The camera head of an outdoor patrol robot is a shell in two halves, and this is the roof. Taking the level seam and the head's pan axis as datum, the lower half's edge runs from 97 mm ahead to 103 mm behind, and is 116 mm wide in front, 152 mm at the middle and 138 mm at the rear end. A flat face plate closes the front, with 2.9 mm tapping screws at ±44 mm, 9 mm above the seam. At the back, the lower half has two upright tabs with pilot holes for the same screws at ±30 mm, 9 mm up, their rear faces 100.4 mm behind the axis. A rod antenna mounts on each side through a 6 mm stem, 92 mm behind, 10 mm up and 73 mm out. The roof may later bear a 0.5 kg sensor. It stands in sun and rain, its seam with the lower half is closed with silicone, and 50 a year are wanted.

Fifty double-curved shells a year don't pay for a mould, so the roof is printed, in ASA because it stands sunlight, and then painted. It prints standing on its flat front end. The closed back wall is then a flat ceiling and needs support, which comes out through the open underside.

The wall is 2.4 mm, measured across the head; where the crown slopes steeply to the front edge, it is about 1.8 mm square to the skin. Blocks in the front corners take the face plate's tapping screws, and two 3.3 mm holes in the back wall meet the lower half's tabs. The antennas get 16 mm bosses, 10 mm long with a 6.5 mm bore, so their nuts don't pull on the thin skin.

Behind the back wall the roof runs on as a beak, 45 mm long, which keeps falling rain off the two rear screws. Its underside slopes so that the beak narrows as the print grows, and it needs no support. But that slope falls toward the back wall at 33°, so water that creeps round the tip runs down over the screws: their heads must be bedded in silicone. A 40 mm wide trough parts the beak into two fins. No holes are provided for the later sensor, since its pattern isn't known; they would be drilled then.

The model, in CadQuery:

```python
"""Head upper. The origin is on the pan axis, 151 mm below the seam; x runs rearward and z up.
Each row of HEAD_ROWS gives x, half width, underside and top of the whole head."""

import math
import cadquery as cq

BOTH = (-1, 1)

HEAD_ROWS = [(-97, 58, 76, 178), (-84, 64, 75, 189), (-60, 70, 78, 198), (0, 76, 84, 209), (60, 75, 90, 216), (103, 69, 108, 220), (148, 52, 128, 223)]
HEAD_SEAM = 151
HEAD_FULLNESS = 2.6
HEAD_WALL = 2.4
HEAD_BACK = 103
HEAD_FRONT, BEAK = HEAD_ROWS[0][0], [(HEAD_BACK, 178), (150, 208)]
TROUGH_W = 40
TROUGH_FLOOR = [(-16, 208), (160, 191)]
FACE_SCREWS, BACK_SCREWS = [(-44, 160), (44, 160)], [(-30, 160), (30, 160)]
ANTENNA_SPOT = (92, 161)
ANTENNA_Y = 73
ANTENNA_PAD = 10
TAPPING_PILOT = 2.3
TAPPING_CLEAR = 3.3


def head_section(x, half, top):
    """The head's outline across x above the seam: a full curve, closed along the seam."""
    high, power = top - HEAD_SEAM, HEAD_FULLNESS
    fine = []
    for k in range(401):
        t = math.radians(k * 180 / 400)
        y = half * math.copysign(abs(math.cos(t)) ** (2 / power), math.cos(t))
        z = high * abs(math.sin(t)) ** (2 / power) if 0 < k < 400 else 0
        fine.append(cq.Vector(x, y, HEAD_SEAM + z))
    run = [0]
    for a, b in zip(fine, fine[1:]):
        run.append(run[-1] + (b - a).Length)
    points = [fine[0]]
    for k in range(1, 12):
        d = run[-1] * k / 12
        i = max(j for j, r in enumerate(run) if r <= d)
        points.append(fine[i] + (fine[i + 1] - fine[i]) * ((d - run[i]) / (run[i + 1] - run[i])))
    points.append(fine[-1])
    ways = [cq.Vector(0, 0, way * run[-1] / 12) for way in (1, -1)]
    curve = cq.Edge.makeSpline(points, tangents=ways, parameters=list(range(13)), scale=False)
    return cq.Wire.assembleEdges([curve, cq.Edge.makeLine(fine[-1], fine[0])])


def head_body(wall=0):
    """The head above its seam, less a wall: a loft through even steps of a smooth curve through the rows."""
    rates = [[(v - u) / (b[0] - a[0]) for u, v in zip(a, b)] for a, b in zip(HEAD_ROWS, HEAD_ROWS[1:])]
    slopes = [rates[0], *([2 * p * q / (p + q) if p * q > 0 else 0 for p, q in zip(a, b)] for a, b in zip(rates, rates[1:])), rates[-1]]
    xs, sections = [row[0] for row in HEAD_ROWS], []
    for i in range(16):
        x = xs[0] + (xs[-1] - xs[0]) * i / 15
        k = max(j for j in range(len(xs) - 1) if xs[j] <= x)
        h = xs[k + 1] - xs[k]
        t = (x - xs[k]) / h
        _, half, _, top = [(1 + 2 * t) * (1 - t) ** 2 * a + t * (1 - t) ** 2 * h * p + t * t * (3 - 2 * t) * b + t * t * (t - 1) * h * q
                           for a, b, p, q in zip(HEAD_ROWS[k], HEAD_ROWS[k + 1], slopes[k], slopes[k + 1])]
        sections.append(head_section(x, half - wall, top - wall))
    return cq.Workplane(obj=cq.Solid.makeLoft(sections))


def trough(more):
    """The sloping trough in the top of the head, larger all round by more."""
    (x0, z0), (x1, z1) = TROUGH_FLOOR
    low, high = z0 - more, z0 + 50
    section = (
        cq.Workplane("YZ", origin=(x0, 0, (low + high) / 2))
        .rect(TROUGH_W + 2 * more, high - low)
        .val()
    )
    section = section.fillet2D(5 + more, section.Vertices())
    return cq.Workplane(obj=cq.Solid.extrudeLinear(section, [], cq.Vector(x1 - x0, 0, z1 - z0)))


wall, tip = HEAD_WALL, HEAD_ROWS[-1][0] + 5
under_beak = (
    cq.Workplane("XZ")
    .polyline([(HEAD_BACK, HEAD_SEAM - 5), (tip, HEAD_SEAM - 5), (tip, BEAK[1][1]), BEAK[1], BEAK[0]])
    .close()
    .extrude(100, both=True)
    .edges(cq.selectors.NearestToPointSelector((BEAK[0][0], 0, BEAK[0][1])))
    .fillet(8)
)
behind_wall = (
    cq.Workplane("XZ")
    .polyline([(HEAD_BACK - wall, HEAD_SEAM - 5), (tip, HEAD_SEAM - 5), (tip, 240), (HEAD_BACK - wall, 240)])
    .close()
    .extrude(100, both=True)
)
inside = head_body(wall).cut(behind_wall).cut(trough(wall))
shell = head_body().cut(under_beak).cut(trough(0)).cut(inside)

# Blocks in the corners of the shell's mouth, for the face's screws
mouth = cq.Workplane("YZ", origin=(HEAD_FRONT, 0, 0))
lug_in, lug_out = FACE_SCREWS[1][0] - 4.5, 80
lugs = (
    mouth.pushPoints([(s * (lug_in + lug_out) / 2, FACE_SCREWS[1][1]) for s in BOTH])
    .rect(lug_out - lug_in, 9)
    .extrude(12)
    .intersect(head_body(wall / 2))
)
shell = shell.union(lugs)
shell = shell.cut(mouth.pushPoints(FACE_SCREWS).circle(TAPPING_PILOT / 2).extrude(10))

shell = shell.cut(
    cq.Workplane("YZ", origin=(HEAD_BACK - wall, 0, 0))
    .pushPoints(BACK_SCREWS)
    .circle(TAPPING_CLEAR / 2)
    .extrude(wall)
)

for s in BOTH:
    pad = cq.Workplane("XZ", origin=(0, s * ANTENNA_Y, 0)).pushPoints([ANTENNA_SPOT])
    shell = shell.union(pad.circle(16 / 2).extrude(s * ANTENNA_PAD))
    shell = shell.cut(pad.circle(6.5 / 2).extrude(s * ANTENNA_PAD))  # antenna bulkhead

result = shell
```
